- Central frame of a small servo, carrying motor, gear pins and one output bearing. 200,000 a year, dry indoor use.
- Datum: middle of the servo's base, y toward the cable end, z up.
- Seams at z 5.8 and 26.8, outline 40.8 × 20.1 mm. The top case has a recess 0.6 in from its outside, 0.8 deep; the cover has a lip 0.65 in, 0.8 high.
- Four 2 mm screws pass on 15.6 × 36.4.
- Motor at y −10.7, face at z 21.4: can 15.5, flats 12 apart in y, boss 4.7 × 1.5, two M2 holes 10 apart at 30°. Its 4.1 pinion ends at z 25.1.
- Pins of 1.5, tops at z 36.2: 16 long at y −1.2, 10 long at y −10.7.
- First gear: 16.1 across, on the long pin, seated at z 23.1, wheel underside z 23.3. Second gear: 16.1 across, wheel underside z 24.85, 7.2 hollow underneath, seated at z 28. Output gear: 17.25 across, at y 10.1, wheel underside z 26.8.
- Bearing 5 × 8 × 2.5 at y 10.1 from z 26.1; 60 N sideways.
- Board 17 wide, top z 7.6; trimmer faces +y at z 11.6.

The motor comes from below and the gears from above, so a 1.5 mm deck divides two rooms that each open one way. That suits injection moulding in glass-filled nylon, with a side pin only for the 4.8 mm trim port.

The short pin stands directly over the motor. A hollow boss therefore arches over the pinion and holds the pin above it. Its flat side is 1.35 mm from the motor axis; the first gear reaches to 1.46 mm, so it can drop straight in.

A 4.72 mm seat centres the motor's boss, and a partition and two ribs hold its flats. The motor's screw heads are sunk 0.5 mm, because one of the 0.6 mm heads would otherwise touch the first gear.

The bearing post is 6 mm thick at its foot, and bored so that it has no thick core to sink. There 60 N × 4.45 mm gives about 14 MPa, which this nylon bears easily. Ribs tie the post to the walls. More ribs reach down to the board's edges.

The part in CadQuery (millimetres):

```python
"""Middle case."""

import math
import cadquery as cq

LENGTH, WIDTH, CORNER = 40.8, 20.1, 1.2
DRAFT, STEEP_DRAFT = 0.6, 2  # long walls; short walls and bosses
WALL = 1.3
LOWER_SEAM, UPPER_SEAM = 5.8, 26.8
SKIRT, LIP_H, LIP_PLAY = 0.6, 0.8, 0.05  # each seam is located by a lip inside a skirt
COVE = 0.4  # round in the inside corners
LEAD_IN, BORE_LEAD_IN = 0.3, 0.2
SLIP = 0.02
SCREW_PITCH = (15.6, 36.4)
SCREW_CLEAR = 2.2
WAIST_Z = 21  # the screws' long holes are drafted from here both ways
COLUMN_R = 2.0
PORT_D, PORT_Z = 4.8, 11.6  # trim port
OUTPUT_Y, LAST_CENTRES, FIRST_CENTRES = 10.1, 11.3, 9.5
CENTRE_Y = OUTPUT_Y - LAST_CENTRES
MOTOR_Y = CENTRE_Y - FIRST_CENTRES
OUTPUT_WHEEL = (0.5, 32, 0.25)
ADDENDUM = 1
FIRST_FACE = 1.2
SECOND_FACE = 1.6
PIN_D = 1.5
LONG_PIN = 16
SHORT_PIN = 10
HUB_D, FIRST_HUB_D, THRUST = 3.4, 8, 0.2  # a raised hub keeps each wheel off its neighbour
PIP_ROOM = 0.5
WHEEL_GAP = 0.35
TIP_ROOM = 0.2
FIRST_H = THRUST + FIRST_FACE + SECOND_FACE + 2 * WHEEL_GAP
DECK_Z, DECK_T, PAD_H, PAD_D = 22.9, 1.5, 0.2, 4
FIRST_Z = DECK_Z + PAD_H
THIRD_Z = FIRST_Z + FIRST_H
PIN_TOP, PIN_FLOOR = 36.2, 0.9
TOWER_R, TOWER_ROOF, TOWER_SHOULDER, TOWER_NECK_R, TOWER_TOP = 3.25, 25.4, 26.4, 2.1, 28  # hollow boss over the pinion
TOWER_FLAT, TOWER_DRAFT = 1.35, 0.5  # its flat side, from the motor's axis, lets the first gear drop straight down its pin
POST_D, POST_BORE = 6, 2.8  # carries the lower bearing
RIB_T, DECK_RIB_H = 0.9, 1.5
LOWER_BEARING = (5, 8, 2.5)
OUTPUT_Z = 26.1
MOTOR_FLATS = 12
MOTOR_BOSS_D = 4.7
MOTOR_HOLES = 10
MOTOR_HOLE_ANGLE = 30
MOTOR_Z = DECK_Z - DECK_T
MOTOR_HEAD_D = 3
MOTOR_HEAD_SUNK = 0.5
POCKET_PLAY, POCKET_RIBS = 0.1, 6
BOARD_Z = 6.6
BOARD_T = 1.0
BOARD_W = 17
BOARD_RIBS_Y, BOARD_GRIP = (-0.5, 13), 0.7  # ribs of case and cover pinch its long edges


def level(z, y=0.0):
    return cq.Workplane("XY", origin=(0, y, z))


def lean(height, angle=DRAFT):
    return height * math.tan(math.radians(angle))


def tip_radius(teeth):
    module, count, shift = teeth
    return module * (count / 2 + shift + ADDENDUM)


def cone(bottom_r, top_r, height, x, y, z):
    """An upright cone that stands on the given point."""
    return cq.Workplane(obj=cq.Solid.makeCone(bottom_r, top_r, height, cq.Vector(x, y, z)))


def rounded(width, length, radius):
    return cq.Sketch().rect(width, length).vertices().fillet(radius)


def case_outline(inset=0.0):
    return rounded(WIDTH - 2 * inset, LENGTH - 2 * inset, max(CORNER - inset, 0.6))


def hollow(z, wall, height):
    """A drafted room between the four screw columns, with coved corners at its far end."""
    room = level(z).rect(WIDTH - 2 * wall, LENGTH - 2 * wall).extrude(height, taper=DRAFT)
    # the columns run from round each screw out past the case's corners, and are thickest at the far end
    size, radius = 10, COLUMN_R + lean(abs(height))
    column = level(z + height).placeSketch(rounded(size, size, radius)).extrude(-height, taper=DRAFT)
    x, y = (pitch / 2 + size / 2 - radius for pitch in SCREW_PITCH)
    for place in ((x, y, 0), (-x, y, 0), (-x, -y, 0), (x, -y, 0)):
        room = room.cut(column.translate(place))
    return room.faces(">Z" if height > 0 else "<Z").edges().fillet(COVE)


def ribs(width, length, points, z):
    """Ribs of the given size at z, which thicken with draft up to the underside of the deck."""
    height = MOTOR_Z - z
    return (
        level(MOTOR_Z)
        .pushPoints(points)
        .rect(width + 2 * lean(height), length + 2 * lean(height))
        .extrude(-height, taper=DRAFT)
    )


def pinion_room():
    """A straight seat centres the motor's boss in the deck, and runs on up round the pinion with draft."""
    seat_r = (MOTOR_BOSS_D + SLIP) / 2
    roof = TOWER_ROOF - MOTOR_Z
    return (
        cq.Workplane("XZ", origin=(0, MOTOR_Y, MOTOR_Z))
        .polyline([
            (0, 0),
            (seat_r + LEAD_IN, 0),
            (seat_r, LEAD_IN),
            (seat_r, DECK_T),
            (seat_r - lean(TOWER_ROOF - DECK_Z), roof),
            (0, roof),
        ])
        .close()
        .revolve(360, (0, 0, 0), (0, 1, 0))
    )


lip_top, rebate_top, board_top = UPPER_SEAM + LIP_H, LOWER_SEAM + LIP_H, BOARD_Z + BOARD_T

middle = level(LOWER_SEAM).placeSketch(case_outline()).extrude(UPPER_SEAM - LOWER_SEAM, taper=DRAFT)
middle = middle.union(
    level(UPPER_SEAM).placeSketch(case_outline(SKIRT + LIP_PLAY)).extrude(LIP_H, taper=STEEP_DRAFT)
)

# gear room above the deck, motor and board room below it
middle = middle.cut(hollow(lip_top, WALL + lean(lip_top - LOWER_SEAM) / 2, DECK_Z - lip_top))
middle = middle.cut(
    level(THIRD_Z - WHEEL_GAP, OUTPUT_Y)
    .circle(tip_radius(OUTPUT_WHEEL) + TIP_ROOM)
    .extrude(lip_top - THIRD_Z + WHEEL_GAP)
)
middle = middle.cut(level(LOWER_SEAM).placeSketch(case_outline(SKIRT)).extrude(LIP_H, taper=STEEP_DRAFT))
middle = middle.cut(hollow(rebate_top, WALL, MOTOR_Z - rebate_top))
for x in (-SCREW_PITCH[0] / 2, SCREW_PITCH[0] / 2):
    for y in (-SCREW_PITCH[1] / 2, SCREW_PITCH[1] / 2):
        below, above = WAIST_Z - rebate_top, lip_top - WAIST_Z
        middle = middle.cut(cone(SCREW_CLEAR / 2 + lean(below), SCREW_CLEAR / 2, below, x, y, rebate_top))
        middle = middle.cut(cone(SCREW_CLEAR / 2, SCREW_CLEAR / 2 + lean(above), above, x, y, WAIST_Z))

# motor pocket: a partition against one flat of the can and two ribs against the other
flat = MOTOR_FLATS / 2 + POCKET_PLAY + lean(MOTOR_Z - rebate_top)
middle = middle.union(ribs(WIDTH - 2 * WALL + 0.4, RIB_T, [(0, MOTOR_Y + flat + RIB_T / 2)], rebate_top))
rib_l = LENGTH / 2 - WALL + 0.2 + MOTOR_Y - flat
rib_y = MOTOR_Y - flat - rib_l / 2
middle = middle.union(ribs(RIB_T, rib_l, [(-POCKET_RIBS / 2, rib_y), (POCKET_RIBS / 2, rib_y)], rebate_top))

# four ribs on the side walls, which reach over the board's long edges
inner, outer = BOARD_W / 2 - BOARD_GRIP, WIDTH / 2 - WALL + 0.3
board_points = [(side * (inner + outer) / 2, y) for side in (-1, 1) for y in BOARD_RIBS_Y]
middle = middle.union(ribs(outer - inner, RIB_T, board_points, board_top))

# seat of the centre pin, tied to the partition
seat_h = PIN_TOP - LONG_PIN - PIN_FLOOR - MOTOR_Z
tie = CENTRE_Y - MOTOR_Y - flat - RIB_T / 2
middle = middle.union(level(MOTOR_Z, CENTRE_Y).circle(HUB_D / 2).extrude(seat_h, taper=STEEP_DRAFT))
middle = middle.union(level(MOTOR_Z, CENTRE_Y - tie / 2).rect(RIB_T, tie).extrude(seat_h, taper=STEEP_DRAFT))

# the first gear's thrust pad, and the groove round it in which the pip of its gate runs
middle = middle.cut(
    cone(FIRST_HUB_D / 2, FIRST_HUB_D / 2 + PIP_ROOM, PIP_ROOM, 0, CENTRE_Y, DECK_Z - PIP_ROOM)
)
middle = middle.union(cone(PAD_D / 2 + 0.1, PAD_D / 2, PIP_ROOM + PAD_H, 0, CENTRE_Y, DECK_Z - PIP_ROOM))

# post of the lower bearing and its ribs
end_rib = LENGTH / 2 - WALL - OUTPUT_Y
middle = middle.union(
    level(DECK_Z, OUTPUT_Y).rect(WIDTH - 2 * WALL, RIB_T).extrude(DECK_RIB_H, taper=STEEP_DRAFT)
)
middle = middle.union(
    level(DECK_Z, OUTPUT_Y + end_rib / 2).rect(RIB_T, end_rib).extrude(DECK_RIB_H, taper=STEEP_DRAFT)
)
middle = middle.union(cone(POST_D / 2, POST_D / 2 - 0.05, OUTPUT_Z - DECK_Z, 0, OUTPUT_Y, DECK_Z))
middle = middle.union(
    level(DECK_Z, OUTPUT_Y)
    .circle((LOWER_BEARING[0] - SLIP) / 2)
    .extrude(OUTPUT_Z + LOWER_BEARING[2] - DECK_Z)
    .faces(">Z")
    .edges()
    .chamfer(LEAD_IN)
)
middle = middle.cut(
    cone(POST_BORE / 2 + 0.2, POST_BORE / 2, OUTPUT_Z + LOWER_BEARING[2] - MOTOR_Z, 0, OUTPUT_Y, MOTOR_Z)
)

# hollow boss over the motor pinion, open to the first gear on its flat side
for radius, low, high in ((TOWER_R, DECK_Z, TOWER_SHOULDER), (TOWER_NECK_R, TOWER_SHOULDER, TOWER_TOP)):
    flat_y = TOWER_FLAT - lean(low - DECK_Z, TOWER_DRAFT)
    half = math.sqrt(radius**2 - flat_y**2)
    middle = middle.union(
        level(low, MOTOR_Y)
        .moveTo(-half, flat_y)
        .threePointArc((0, -radius), (half, flat_y))
        .close()
        .extrude(high - low, taper=TOWER_DRAFT)
    )
middle = middle.cut(pinion_room())
for y, mouth, length in ((CENTRE_Y, FIRST_Z, LONG_PIN), (MOTOR_Y, TOWER_TOP, SHORT_PIN)):
    middle = middle.cut(level(mouth, y).circle(PIN_D / 2).extrude(-(mouth - PIN_TOP + length)))
    middle = middle.cut(
        cone(PIN_D / 2, PIN_D / 2 + BORE_LEAD_IN / 2, BORE_LEAD_IN, 0, y, mouth - BORE_LEAD_IN)
    )
middle = (
    middle.copyWorkplane(level(DECK_Z, MOTOR_Y))
    .polarArray(MOTOR_HOLES / 2, MOTOR_HOLE_ANGLE, 360, 2)
    .cboreHole(SCREW_CLEAR, MOTOR_HEAD_D + 0.3, MOTOR_HEAD_SUNK, DECK_T)
)

# trim port
middle = middle.cut(
    cq.Workplane("XZ", origin=(0, LENGTH / 2, PORT_Z))
    .circle(PORT_D / 2)
    .extrude(2 * WALL, taper=STEEP_DRAFT)
)

result = middle
```
